Each end of a servo motor's rotor core needs a plate: two per motor, 10,000 a year, the same part at both ends.

Take the core's end face as zero, outward positive. The plate sits on a shaft land of 38.08 mm, and at one end a 44 mm shaft collar begins at 5 mm. Four M5 rods on a 56 mm circle clamp the core through both plates, with nuts 8 mm across flats.

The magnets are 82 mm across. A glass bandage 0.4 mm thick covers them and must run down over the plate to a smaller diameter, where a shrunk ring 5 mm long traps it. The ring is 83.1 mm outside and about 2 mm thick.

Balancing putty has to go on the plate and must not fly off at 3000 rpm. The rotor runs near 120 °C, and the plate is pressed on at 160 °C.

An L section answers all of it: a 5 mm web for the nuts and a rim for bandage and putty. Aluminium 6061-T6 is light and doesn't short the magnets' field. The part is round, so it is turned from tube, then drilled with four 5.3 mm holes.

Outside, the rim starts at the magnets' 82 mm, tapers from 1 to 4 mm, and then runs straight at 78 mm up to 9 mm. The bandage follows the taper without a sharp step, and the ring has its 5 mm seat.

Inside, the rim is 70 mm across. Putty laid against it is pressed outward into the metal as the rotor turns. The nuts also stand inside the rim.

The 38 mm bore is 0.08 mm under the land. At 160 °C it opens by 0.12 mm and slides on. At 120 °C aluminium outgrows steel by about 0.04 mm, so half of the grip remains.

The part in OpenSCAD (millimetres):

```openscad
// End plate. L section; z = 0 bears on the core. The room inside its rim takes the balancing putty.

$fn = 180;
eps = 0.01;

ROTOR_D = 76;
MAGNET_T = 3;
MAGNET_D = ROTOR_D + 2 * MAGNET_T;
ROD_PCD = 56;
ROD_HOLE = 5.3;
END_WEB = 5;
END_L = 9;
END_RIM_D = 78;
END_ROOM_D = 70;
END_LAND = 1;
END_CONE = 3;
CORE_SEAT_D = 38;

END_RIM_PATH = [
    [END_RIM_D / 2, END_L],
    [END_RIM_D / 2, END_LAND + END_CONE],
    [MAGNET_D / 2, END_LAND],
    [MAGNET_D / 2, 0]
];
END_BORE_PATH = [
    [END_ROOM_D / 2, END_L],
    [END_ROOM_D / 2, END_WEB],
    [CORE_SEAT_D / 2 + 0.5, END_WEB],
    [CORE_SEAT_D / 2, END_WEB - 0.5],
    [CORE_SEAT_D / 2, 0.3],
    [CORE_SEAT_D / 2 + 0.3, 0]
];

function reversed(path) = [for (i = [len(path) - 1 : -1 : 0]) path[i]];

module plate() {
    difference() {
        rotate_extrude()
            polygon(concat(END_RIM_PATH, reversed(END_BORE_PATH)));
        for (a = [0 : 90 : 270])
            rotate([0, 0, a])
                translate([ROD_PCD / 2, 0, -eps])
                    cylinder(d = ROD_HOLE, h = END_WEB + 2 * eps);
    }
}

plate();
```
